Fixed half of the pan joint under a robot's spray mast. Datum: shaft axis and the face bolted up under a bridge plate; z runs down.

- Bridge holes for M4 at (−28, ±26) and (8, ±38). The bridge is open round the gear (Ø66) and the pinion (Ø30).
- Ø25 shaft in two bearings, 25 × 37 × 7, each rated 2.6 kN static. Their outer rings are pressed in. The first is centred at z = 5; choose the second's place.
- A 62 mm gear turns just above the face. Its pinion's servo hangs below at x = 42: Ø28 pilot, M3 threads at (31 and 53, 15 and −38). The screws go in from above, before the housing is bolted up, and their heads must clear the bridge.
- A Ø4 pin in the gear, at radius 24, reaches z = 2.5. Stop it 65° each side of the point opposite the pinion.
- 240 N sideways, 264 mm above the face.
- 20 a year.

The push sets the length. With bearings 40 mm apart the upper one takes 240 × (264 + 45)/40 = 1.85 kN of its 2.6 kN; at 12 mm apart it would take 5.6 kN.

The housing is milled from 6061-T6 as one piece: a 6 mm flange and a Ø44 boss ending at z = 52.5. The 37 mm bearing bore is cut from the open end in one setting, so both seats share an axis. A 1.5 mm lip stops the first bearing and a snap-ring groove holds the second.

Four M4 threads in the flange meet the bridge. The servo's screw heads, 3 mm high, sink 3.2 mm into the upper face, so that the bridge lies flat on it. An arc slot, 5 mm wide and 3 mm deep, stops the pin at ±65°. The nose has two further 3.4 mm holes.

At the boss's root the push gives about 63 N m/4,180 mm³ = 15 MPa. The flange works harder, most of all under the stop slot, which leaves 3 mm of its 6 right beside the boss. If the two screws on that side hold the push alone, and the flange pivots on the bridge some 60 mm away, they pull with 63 N m/60 mm = 1.05 kN. They sit 16 mm out from the boss, and the slot is about 55 mm long: 1,050 × 16/(55 × 3²/6) = 200 MPa, not far below the alloy's yield of 240 MPa or more. That is with the push away from the pinion. With the push towards it, the two screws at x = 8 pull with 63 N m/41 mm = 1.54 kN, and the rim of the bridge's opening presses as hard on the slot's side, 11 mm out from the boss: 1,540 × 11/(55 × 3²/6) = 205 MPa. The flange has to be tested with the push both ways.

CAD program (CadQuery, mm):

```python
"""Mast housing.

z runs down the shaft's axis from the shaft's foot: the face under the bridge lies at z = 23, and DOWN points up on the robot.
"""

import math
import cadquery as cq

CLEAR = {3: 3.4, 4: 4.5, 5: 5.5, 6: 6.6, 8: 9}  # clearance holes, ISO 273
JOINT_BEARING = (25, 37, 7)  # 6805
MODULE = 1
GEAR_TEETH = 60
PINION_TEETH = 24
CENTRES = MODULE * (GEAR_TEETH + PINION_TEETH) / 2
JOINT_Z, JOINT_T, BOSS_D, JOINT_LIP, BEARING_SPACER = 23, 6, 44, (34, 1.5), 5
JOINT_TOP = JOINT_Z + JOINT_T
BEARING_Z = JOINT_Z + JOINT_LIP[1]
RING_Z = BEARING_Z + 2 * JOINT_BEARING[2] + BEARING_SPACER
BOSS_END = RING_Z + 4
MAST_REACH = 28
BOSS_GROOVE = (38.6, 1.6)
JOINT_HOLES, NOSE_HOLES = ((-28, -26), (-28, 26), (8, -38), (8, 38)), ((68, -18), (68, 6))
SERVO = (38, 62, 34)
SERVO_END = 19
SERVO_SPIGOT = 28
SERVO_HOLES = ((-11, 15), (11, 15), (-11, -38), (11, -38))
SERVO_SINK = (6, 3.2)
STOP_R = 24
STOP_PIN = 4
STOP_SLOT = (5, 3)
OVERRUN = 5
PAN_RANGE, TILT_RANGE = 60, 45


def polar(radius, angle):
    return radius * math.cos(math.radians(angle)), radius * math.sin(math.radians(angle))


def rod(z, d, length, x=0):
    return cq.Workplane("XY", origin=(x, 0, z)).circle(d / 2).extrude(length)


SERVO_SCREWS = [(CENTRES + x, y) for x, y in SERVO_HOLES]


def joint_outline():
    left, right, low = JOINT_HOLES[0][0] - 6, CENTRES + SERVO[0] / 2, SERVO_END - SERVO[1] - 1
    nose = [(x + 6, y + dy) for (x, y), dy in zip(NOSE_HOLES, (-8, 6))]
    points = [(left, -31), (0, low), (right, low), *nose, (right, SERVO_END + 1), (16, -low), (0, -low), (left, 31)]
    return cq.Sketch().polygon([*points, points[0]]).vertices().fillet(5)


def stop_slots():
    """Middle and half angle of the tilt's and the pan's slot."""
    play = math.degrees((STOP_SLOT[0] - STOP_PIN) / 2 / STOP_R)
    return [(0, TILT_RANGE + OVERRUN - play), (180, PAN_RANGE + OVERRUN - play)]


reach = MAST_REACH
middle, half = stop_slots()[1]
inner, outer = STOP_R - STOP_SLOT[0] / 2, STOP_R + STOP_SLOT[0] / 2

end = BOSS_END + reach

plate = (
    cq.Workplane("XY", origin=(0, 0, JOINT_Z))
    .placeSketch(joint_outline())
    .extrude(JOINT_T)
    .pushPoints(JOINT_HOLES)
    .circle(4 / 2)
    .cutBlind(JOINT_T)
    .pushPoints([*SERVO_SCREWS, *NOSE_HOLES])
    .circle(CLEAR[3] / 2)
    .cutBlind(JOINT_T)
    .pushPoints(SERVO_SCREWS)
    .circle(SERVO_SINK[0] / 2)
    .cutBlind(SERVO_SINK[1])
)

stop_slot = (
    cq.Workplane("XY", origin=(0, 0, JOINT_Z))
    .moveTo(*polar(outer, middle - half))
    .threePointArc(polar(outer, middle), polar(outer, middle + half))
    .tangentArcPoint(polar(inner, middle + half), relative=False)
    .threePointArc(polar(inner, middle), polar(inner, middle - half))
    .tangentArcPoint(polar(outer, middle - half), relative=False)
    .close()
    .extrude(STOP_SLOT[1])
)

housing = (
    plate.cut(stop_slot)
    .union(rod(JOINT_TOP, BOSS_D, end - JOINT_TOP))
    .cut(rod(0, JOINT_LIP[0], end))
    .cut(rod(BEARING_Z, JOINT_BEARING[1], end - BEARING_Z))
    .cut(rod(RING_Z + reach, *BOSS_GROOVE))
    .cut(rod(JOINT_Z, SERVO_SPIGOT, JOINT_T, x=CENTRES))
)
housing = housing.faces(">Z").edges(cq.selectors.RadiusNthSelector(0)).chamfer(0.4)
housing = housing.edges(cq.selectors.NearestToPointSelector((CENTRES, 0, JOINT_TOP))).chamfer(0.4)

result = housing
```
